A sheet guard stands off from the side of a column, and its lower fixing needs a spacer.

The column's bearing face is the bottom of a shallow milled groove, 15.2 mm wide and 1 mm deep, with an M5 thread in it. The guard's inner face is parallel to it, 57.5 mm away. One M5 screw passes through guard and spacer into the column.

On its way the spacer goes through the loop of a moving toothed belt, midway between two runs whose teeth face each other 39 mm apart. It must not touch them. Someone may lean on the guard, so allow 100 N sideways at its outer end. Paint mist gets in. One is used per machine, 60 a year.

The spacer is a round sleeve, 57.5 mm long, drilled 5.5 mm for the M5 screw. Round bar needs only turning and drilling, and it has no angle to get wrong.

The outside diameter is 11 mm. It has to sit on the floor of the 15.2 mm groove, with 2 mm to spare on each side. It also leaves 14 mm to each belt run.

A 100 N push at the outer end bends it with 5.75 N m. The section modulus is 122 mm³, so the bending stress is 47 MPa, well within 6061-T6. The sleeve only stands on the column, so the screw must keep its foot shut. On the 10 mm that the chamfer leaves, this takes 3.5 kN; tightened to 5 N m, the M5 gives about 5 kN. Clamping and push together then press the edge of the foot with about 156 MPa, still within 6061-T6. The column end has a 0.5 mm chamfer. Anodised aluminium stands the paint mist.

The model, in CadQuery:

```python
"""Long guard post, along z from the guard's inner face (z = 0) to the column."""

import cadquery as cq

CLEAR = {3: 3.4, 4: 4.5, 5: 5.5, 6: 6.6, 8: 9, 12: 13.5}
LEAD_IN = 0.5  # chamfer of the column end
COLUMN_W = 56
Z_SEAT_X = COLUMN_W / 2 - 1
GUARD_T = 1.5
GUARD_X = -85.25

base = -Z_SEAT_X

length = base - GUARD_X - GUARD_T / 2
post = (
    cq.Workplane("XY")
    .circle(11 / 2)
    .extrude(length)
    .faces(">Z")
    .edges()
    .chamfer(LEAD_IN)
    .faces(">Z")
    .workplane()
    .hole(CLEAR[5])
)

result = post
```
